The electronics bay of a tracked robot has a 3 mm aluminium lid, hinged near its rear edge at two points 300 mm apart, and this part must keep that edge from bowing up between them. A sponge gasket 14 mm wide pushes up along the edge with about 0.05 MPa, and the lid may lift 0.3 mm at most. Measured from the lid's rear edge, the hull's deck begins 16 mm forward; two ribs along the lid's sides end 26 mm forward, with their inner faces 418 mm apart, and cables run 35 mm below the lid's underside. We need 60 a year, for outdoor use.

The gasket pushes with 14 x 0.05 = 0.7 N/mm. The 3 mm sheet alone would bow by several millimetres over 300 mm, so it needs depth. A flat strip on edge, 24 mm deep and 4 mm thick, has a second moment of 4 x 24³ / 12 = 4,608 mm⁴. Even without the sheet's help it bends 5 x 0.7 x 300⁴ / (384 x 70,000 x 4,608) = 0.23 mm.

The depth leaves 11 mm over the cables. The rear face lies flush with the side ribs' ends, 10 mm clear of the deck. At 418 mm long the strip fills the space between the side ribs, so it can be welded to the lid without a locating jig. It is laser-cut from 5052, which welds well to the lid and takes the same powder coat. It has no holes and no bends.

The model, in CadQuery:

```python
"""Cross rib, drawn lying flat: x runs along it, y is the height above the ground, with the lid's underside at 264, and z runs forward from its rear face."""

import cadquery as cq

FOAM_GAP = 2
HULL_X = 220
WALL_T = 6
INNER_X = HULL_X - WALL_T
DECK_Z = 262
RIB_T = 4
RIB_Z = DECK_Z - 22
RIB_PLAY = 1
RIB_X = INNER_X - RIB_PLAY - RIB_T / 2

rib = (
    cq.Workplane("XY", origin=(0, RIB_Z, 0))
    .box(2 * RIB_X - RIB_T, DECK_Z + FOAM_GAP - RIB_Z, RIB_T, centered=(True, False, False))
)

result = rib
```
